A belt idler spins on this part, which stands out from an aluminium wall 8 mm thick with a reamed 5 mm bore. The belt's middle must run 8 mm from the wall's face. The wheel is 9 mm wide and holds two flanged ball bearings, 4 mm bore and 9 mm outside, whose 1 mm flanges lie outside the wheel, so the pair measures 11 mm overall. Their inner rings are 6.1 mm across. The belt pulls with up to 90 N, square to the axis. Bearings must be replaceable without disturbing the wall, there is solvent vapour in the air, and 800 a year are wanted.

All surfaces share one axis, so this is a single turned piece, in 303 stainless for the vapour and for clean cutting.

A 5.03 mm spigot, 7 mm long, is pressed into the wall until a 7 mm collar meets the face. That collar fixes the depth without a gauge. Next comes a 5.4 mm shoulder, small enough to touch only the inner ring. It ends 2.5 mm from the wall: add 1 mm of flange and half the wheel, 4.5 mm, and the belt runs at 8 mm.

The journal is 3.99 mm, so the bearings slide on by hand. A 3.2 mm retaining clip holds them, but it is about 7 mm across and reaches 0.45 mm past the inner ring all round, so directly against the bearing it could rub on the part that turns. A loose ring therefore goes between bearing and clip, 0.5 mm thick, 4.1 mm in the bore and 5.4 mm outside, like the shoulder. It is a separate piece, turned from the same steel, one for each axle. The clip's groove is at 14.2 mm: 2.5 mm to the shoulder, 11 mm of bearings and wheel, 0.5 mm of ring and 0.2 mm of end play. The groove lies beyond the load, so it isn't the weak section. The journal's root is: 90 N x 5.5 mm over 6.2 mm³ gives 80 MPa, about a third of this steel's yield strength.

The part in OpenSCAD (millimetres):

```openscad
// Idler axle.

$fn = 96;

LEAD_IN = 0.3;
PRESS = 0.03;
SLIP = 0.01;
MOTOR_AT = [57, 48, 285];  // a point on the machine's motor; only its x is used, to place the wall
BRACKET_T = 8;
WALL_X = MOTOR_AT[0] - BRACKET_T;  // the wall's face, on the machine's x axis like BELT_X
BELT_X = 41;
IDLER_W = 9;
F684 = [4, 9, 4, 10.3, 1];  // flanged ball bearings: bore, outside, width, flange diameter, flange thickness
AXLE_SPIGOT = [5, 7];
AXLE_COLLAR = [7, 1.5];
RING_SHOULDER_D = 5.4;
CLIP_GROOVE = 3.2;
CLIP_T = 0.6;
AXLE_SHOULDER = WALL_X - BELT_X - IDLER_W / 2 - F684[4];
CLIP_RING = [4.1, 5.4, 0.5];  // loose ring that keeps the clip off the bearing's outer ring: bore, outside, thickness
AXLE_GROOVE = AXLE_SHOULDER + IDLER_W + 2 * F684[4] + CLIP_RING[2] + 0.2;
AXLE_END = AXLE_GROOVE + 2.4;

// Revolves a half section of corners [diameter, z] about Z.
module turned(corners) {
    rotate_extrude()
        polygon([for (c = corners) [c[0] / 2, c[1]]]);
}

AXLE_SPIGOT_D = AXLE_SPIGOT[0] + PRESS;
AXLE_JOURNAL_D = F684[0] - SLIP;
GROOVE_W = CLIP_T + 0.05;

collar_d = AXLE_COLLAR[0];
collar = AXLE_COLLAR[1];

module axle() {
    turned([
        [0, -AXLE_SPIGOT[1]],
        [AXLE_SPIGOT_D - 2 * LEAD_IN, -AXLE_SPIGOT[1]],
        [AXLE_SPIGOT_D, LEAD_IN - AXLE_SPIGOT[1]],
        [AXLE_SPIGOT_D, 0],
        [collar_d, 0],
        [collar_d, collar],
        [RING_SHOULDER_D, collar],
        [RING_SHOULDER_D, AXLE_SHOULDER],
        [AXLE_JOURNAL_D, AXLE_SHOULDER],
        [AXLE_JOURNAL_D, AXLE_GROOVE],
        [CLIP_GROOVE, AXLE_GROOVE],
        [CLIP_GROOVE, AXLE_GROOVE + GROOVE_W],
        [AXLE_JOURNAL_D, AXLE_GROOVE + GROOVE_W],
        [AXLE_JOURNAL_D, AXLE_END - LEAD_IN],
        [AXLE_JOURNAL_D - 2 * LEAD_IN, AXLE_END],
        [0, AXLE_END]
    ]);
}

axle();
```
